Air in a shaking incubator is drawn in high on the rear wall, heated behind a cover and blown out low. Design that cover. x is from the middle, to the right seen from behind, y from the back wall, z from the chamber floor.

- Wall threads: M4 at x ±173, z 125 and 585.
- Fan: 150 mm across, 38 mm deep, lugs 172 × 24 mm, centred at z 534. It hangs on a 178 mm square plate with M4 screws 78 mm out both ways. A wire guard on the plate's front, with gaps under 6 mm, covers the fan's mouth.
- Heater, 230 V: x ±141, z 160 to 230, y up to 46.
- Probe: below the cover, up to z 57.
- Lamp: beyond x 193. Its two leads run down at x 20 and 24, 6 mm off the wall.
- Platform: top at z 65; swings back to y 84.
- Ceiling: z 630.
- A 12 mm finger must reach neither heater nor fan.
- 80 °C, ethanol; 400 yearly.

Depth is the tight dimension. At 60 mm the cover leaves 22 mm behind the fan for air to turn downward, and 24 mm in front to the swinging platform.

It is 1 mm stainless 304, laser-cut, folded to a hat section 324 mm wide and passivated. Ears 20 mm wide take the four wall screws, so it comes off for cleaning. A folded floor and roof close the box to within 1 mm of the wall. Without them, a hand could reach the heater from below and air would bypass the outlet.

The outlet is 33 slots of 4.5 × 42 mm, too narrow for a finger. They start at z 65, level with the platform's top, so the warm air blows in among the flasks.

The fan enters from the front through a 152 mm hole with a 174 × 26 mm slot for its lugs. Four 5.4 mm holes round it take clinch nuts for the fan's plate. A notch in the floor, 14 mm wide, lets the lamp's leads out along the wall.

The model, in build123d:

```python
"""Baffle. The air duct. Its floor and roof keep fingers from heater and fan, and send all the air through the louvres.

Here the chamber's back wall is at y 40 and its floor at z 275.
"""

from build123d import *

UP = (0, 0, 1)
FRONT = (0, 1, 0)
SIDES = (-1, 1)
CUT = Mode.SUBTRACT
STAINLESS = 1
M4_CLINCH_HOLE = 5.4
BACK = 40
BAFFLE_HALF, BAFFLE_Y, BAFFLE_Z, BAFFLE_EAR = 162, 100, (333, 899), 20
LEAD_NOTCH = (22, 14, 11)  # x, width and depth, for the lamp's leads
BAFFLE_SCREWS = [(s * (BAFFLE_HALF + 11), BACK + STAINLESS, z) for s in SIDES for z in (400, 860)]
LOUVRE, LOUVRE_PITCH, LOUVRE_COUNT, LOUVRE_Z = (4.5, 42), 9.3, 33, 361
FAN_Z = 809
FAN_D = 150
FAN_PITCH = 162
FAN_PLATE_HOLES = [(s * 78, u * 78, 0) for s in SIDES for u in SIDES]


def on(point, way=UP):
    """The place at a point whose z runs along a way."""
    return Plane(point, z_dir=way).location


def facing(point, side=1):
    """The place on an upright face toward the front (or the rear, -1), with y upward."""
    return Plane(point, x_dir=(-side, 0, 0), z_dir=(0, side, 0)).location


def spots(place, points):
    return [tuple((place * Pos(p)).position) for p in points]


def block(x, y, z, mode=Mode.ADD):
    """A box between two values on each axis."""
    with Locations((sum(x) / 2, sum(y) / 2, sum(z) / 2)):
        Box(*(abs(b - a) for a, b in (x, y, z)), mode=mode)


def holes(d, points, way=UP, reach=12):
    """Holes that reach to both sides of their points."""
    with Locations(*[on(p, way) for p in points]):
        Cylinder(d / 2, 2 * reach, mode=CUT)


def bent(plane, points, t, span, r=None):
    """A bent sheet whose middle runs through the points, between two offsets of the plane. The inside radius is r, or t if none is given."""
    with BuildPart() as part:
        with BuildSketch(plane.offset(span[0])):
            with BuildLine():
                FilletPolyline(*points, radius=(r or t) + t / 2)
            trace(line_width=t)
        extrude(amount=span[1] - span[0], dir=plane.z_dir)
    return part.part


FAN_ON = facing((0, BAFFLE_Y, FAN_Z))

with BuildPart() as part:
    e = STAINLESS / 2
    half = [(BAFFLE_HALF + BAFFLE_EAR, BACK + e), (BAFFLE_HALF - e, BACK + e), (BAFFLE_HALF - e, BAFFLE_Y - e)]
    low, high = BAFFLE_Z
    add(bent(Plane.XY, half + [(-x, y) for x, y in half[::-1]], STAINLESS, (low + 2, high - 2)))
    add(bent(Plane.YZ, [(BACK + 1, low + e), (BAFFLE_Y - e, low + e), (BAFFLE_Y - e, high - e), (BACK + 1, high - e)],
             STAINLESS, (2 - BAFFLE_HALF, BAFFLE_HALF - 2)))
    x, width, deep = LEAD_NOTCH
    block((x - width / 2, x + width / 2), (BACK, BACK + deep), (low, low + STAINLESS), CUT)
    with BuildSketch(Plane(FAN_ON)):
        Circle(FAN_D / 2 + 1)
        RectangleRounded(FAN_PITCH + 12, 26, 2)
        with Locations((0, LOUVRE_Z - FAN_Z)), GridLocations(LOUVRE_PITCH, 0, LOUVRE_COUNT, 1):
            Rectangle(*LOUVRE)
    extrude(amount=-STAINLESS, mode=CUT)
    holes(M4_CLINCH_HOLE, spots(FAN_ON, FAN_PLATE_HOLES), FRONT)
    holes(4.5, BAFFLE_SCREWS, FRONT)

result = part.part
```
